- A rod's eye sits between the two ears of a robot link. The pin is fixed in the first ear; this part supports its free end in the second and clamps the bearing's inner ring.
- Measured from the middle of the bearing, along the pin:
  - inner ring, bore 50, ends at 20
  - second ear, bore Ø60, from 40 to 78; cast aluminium A356-T6 on one link, ductile iron on another
  - pin, tapering from Ø50.02 at 20 to Ø49.02 at 22; its end at 56, tapped M12
- It must go in from outside after the pin and stay within the ear's outer face.
- Load across the pin: 41 kN on this ear at the drive's peak. The pin doesn't turn in the ears.
- 600 a year.

The part fills the space between a 49 mm pin and a 60 mm bore, and also has to pull axially. A turned cup does both.

It is 54 mm long and 59.96 mm outside, so it slides into the ear. Its bore of 49.06 mm leaves the pin 0.04 mm of play. Bore and seat are turned in one chucking, so they run true to each other.

The floor is 16 mm thick with a 13.5 mm hole for the M12 screw. It stays 2 mm short of the pin's end, so tightening the screw presses the rim on the inner ring and not the floor on the pin. The rim's mouth is chamfered 3 mm deep, to find the pin and to clear its taper next to the inner ring.

The sleeve lies in the ear over 34 mm, but the pin backs it only from 40 to 56. Over those 16 mm the pressure is 41,000/(60 × 16) = 43 MPa on the ear and 41,000/(49 × 16) = 52 MPa on the pin. The weaker ear, of A356-T6, yields above 150 MPa. The wall is 5.5 mm, of 42CrMo4.

CAD program (build123d, mm):

```python
"""Pin sleeve. Carries the pin's end in the second ear and clamps the inner ring. z = 0 is the middle of the bearing; the second ear lies toward -Z"""

import math
from types import SimpleNamespace as Sizes
from build123d import *

SLIP = 0.04
SNUG = 0.02  # interference of the inner ring on the pin
CLEAR = {3: 3.4, 4: 4.5, 5: 5.5, 6: 6.6, 8: 9, 10: 11, 12: 13.5, 16: 17.5, 20: 22}


def polar(r, angle, centre=(0, 0)):
    return centre[0] + r * math.cos(math.radians(angle)), centre[1] + r * math.sin(math.radians(angle))


def circle_of(count, d, start=0, centre=(0, 0)):
    return [polar(d / 2, start + 360 * k / count, centre) for k in range(count)]


def journal(bearing):
    return bearing[0] + SNUG


DRIVE_EYE = Sizes(bearing=(50, 80, 40), r=66, half=28, pin=60, flange=104, flange_t=8, screws=circle_of(6, 84), ring_screws=circle_of(4, 108, 45))


def outline(*nodes):
    """A face from corners (x, y), rounded corners (x, y, r) and, counter-clockwise, hubs that the edge wraps round."""
    runs, edges = [], []
    for a, b in zip(nodes, nodes[1:] + nodes[:1]):
        ra, rb = (n[2] if len(n) == 4 else 0 for n in (a, b))
        span = Vector(b[:2]) - Vector(a[:2])
        way = span.normalized().rotate(Axis.Z, math.degrees(math.asin((ra - rb) / span.length)))
        out = Vector(way.Y, -way.X)
        runs.append([Vector(a[:2]) + out * ra, Vector(b[:2]) + out * rb, way])
    turns = list(zip(nodes, runs[-1:] + runs[:-1], runs))
    for node, before, after in turns:
        if len(node) == 3:
            back = node[2] * math.tan(math.radians(before[2].get_angle(after[2])) / 2)
            before[1], after[0] = before[1] - before[2] * back, after[0] + after[2] * back
    for node, before, after in turns:
        assert (after[1] - after[0]).dot(after[2]) > -1e-6, f"no room for the radius after {node}"
        if len(node) > 2:
            edges.append(Edge.make_tangent_arc(before[1], before[2], after[0]))
        if (after[1] - after[0]).length > 1e-6:
            edges.append(Edge.make_line(after[0], after[1]))
    face = Face(Wire(edges))
    return face if face.normal_at().Z > 0 else -face


def turned(*profile):
    """A solid of revolution about Z from (radius, z) corners."""
    return Solid.revolve(Plane.XZ * outline(*profile), 360, Axis.Z)


e = DRIVE_EYE
r, big, shoulder = journal(e.bearing) / 2 - 0.5 + SLIP / 2, (e.pin - SLIP) / 2, e.bearing[2] / 2
with BuildPart() as sleeve:
    add(turned((CLEAR[12] / 2, -74), (big - 1, -74), (big, -73), (big, -shoulder - 1), (big - 1, -shoulder), (r + 1, -shoulder), (r, -shoulder - 3), (r, -58), (CLEAR[12] / 2, -58)))

result = sleeve.part
```
